Background: the side of a robot's wrist is open where a reducer was fitted, and must be closed. The wrist works next to parts, sparks and water jets (IP65).

Requirements, measured from the housing's outer face:
- The housing has a 209 mm bore, and its rim is 223 mm outside.
- The reducer's back, 172 mm across, stands 10 mm out of the face.
- A ring of screw heads on a 191 mm circle ends 7 mm below the face.
- Two M6 screws come through the housing from inside, opposite each other on the same 191 mm circle. Their heads lie in the open gap between the housing's two cheeks, and an O-ring in the housing seals round each shank. Their tips end 5.4 mm beyond the face.
- Nothing may catch on the outside, and the closure may stand out by 25 mm at most.
- It should be light, as the arm carries it at full reach.
- It comes off for service.
- 1,500 a year.

With the screws coming from inside, the outer face can stay smooth: no heads, no recesses, and a rim rounded to 16 mm so that parts slide off.

The piece is all round, so I turn it from a slice of 6061 bar. Aluminium keeps it light and resists knocks better than plastic.

It is a shallow dish, 18 mm high outside. The hollow is 176 mm across and reaches 13 mm beyond the housing's face. That clears the reducer by 2 mm round it and 3 mm behind it, and leaves a crown 5 mm thick.

A 5 mm spigot centres it in the 209 mm bore and stops 2 mm above the screw heads. Its groove holds an O-ring of 2 mm cord, squeezed by a quarter. The thick rim gives room for the two M6 threads, 14 mm deep and blind, so the outer face stays closed. Water that comes along the screws from the gap is stopped by the O-rings round their shanks. About 10 mm of thread engages.

The part in FreeCAD (millimetres):

```python
"""Swing cap."""

import math

import FreeCAD as App
import Part
from FreeCAD import Vector

LEAD = 0.5  # lead-in chamfer
GROOVE_WIDTH = 2.5
GROOVE_DEPTH = 1.5
PITCH = {4: 0.7, 5: 0.8, 6: 1, 8: 1.25, 10: 1.5, 12: 1.75, 16: 2, 18: 1.5, 20: 2.5, 24: 3}
SWING_OUTER = -122
CAP_TOP = -140


def polar(radius, angle, centre=(0, 0)):
    return centre[0] + radius * math.cos(math.radians(angle)), centre[1] + radius * math.sin(math.radians(angle))


def bolt_circle(d, count, first=0):
    return [polar(d / 2, first + 360 * k / count) for k in range(count)]


def revolved(profile):
    """The solid of a profile of (radius, height) about Z."""
    points = [Vector(r, 0, z) for r, z in profile]
    face = Part.Face(Part.makePolygon(points + points[:1]))
    return face.revolve(Vector(0, 0, 0), Vector(0, 0, 1), 360)


def ring_groove(piece, d, level):
    """Cuts an O-ring's groove round a spigot for a bore of d."""
    inner, outer = d / 2 - GROOVE_DEPTH, (d + 1) / 2
    low, high = level - GROOVE_WIDTH / 2, level + GROOVE_WIDTH / 2
    return piece.cut(revolved([(inner, low), (outer, low), (outer, high), (inner, high)]))


def core_d(thread):
    """The tap drill."""
    return {8: 6.8, 12: 10.2}.get(thread, thread - PITCH[thread])


def drill(piece, level, spots, d, depth):
    """Cuts tapped holes upwards from that level."""
    core, deep = core_d(d) / 2, depth + 3 * PITCH[d]
    tip = deep + core * math.tan(math.radians(20))
    cutter = revolved([(0, 0), (d / 2, 0), (d / 2, depth), (core, depth), (core, deep), (0, tip)])
    for x, y in spots:
        piece = piece.cut(cutter.translated(Vector(x, y, level)))
    return piece


CAP_SCREWS = bolt_circle(191, 2, 90)
PILOT = 5  # length of a spigot
CAP_SEAT_D = 209

CAP_H = SWING_OUTER - CAP_TOP
CAP_R = (CAP_SEAT_D - 0.2) / 2
CAP_ROUND = 16

# The profile runs from the rounded rim over the top and the recess to the spigot
SWING_CAP = [
    (111.4 - CAP_ROUND, CAP_H),
    (0, CAP_H),
    (0, CAP_H - 5),
    (88, CAP_H - 5),
    (88, -5 + LEAD),
    (88 + LEAD, -5),
    (CAP_R - LEAD, -5),
    (CAP_R, -5 + LEAD),
    (CAP_R, 0),
    (111.4, 0),
    (111.4, CAP_H - CAP_ROUND),
]
points = [Vector(r, 0, z) for r, z in SWING_CAP]
edges = [Part.LineSegment(a, b).toShape() for a, b in zip(points, points[1:])]
r, z = polar(CAP_ROUND, 45, (111.4 - CAP_ROUND, CAP_H - CAP_ROUND))
edges.append(Part.Arc(points[-1], Vector(r, 0, z), points[0]).toShape())

cap = Part.Face(Part.Wire(edges)).revolve(Vector(0, 0, 0), Vector(0, 0, 1), 360)
cap = ring_groove(cap, CAP_SEAT_D, -PILOT / 2)
cap = drill(cap, -5, CAP_SCREWS, 6, 14)  # its screws come from between the cheeks

result = cap
Part.show(result)
```
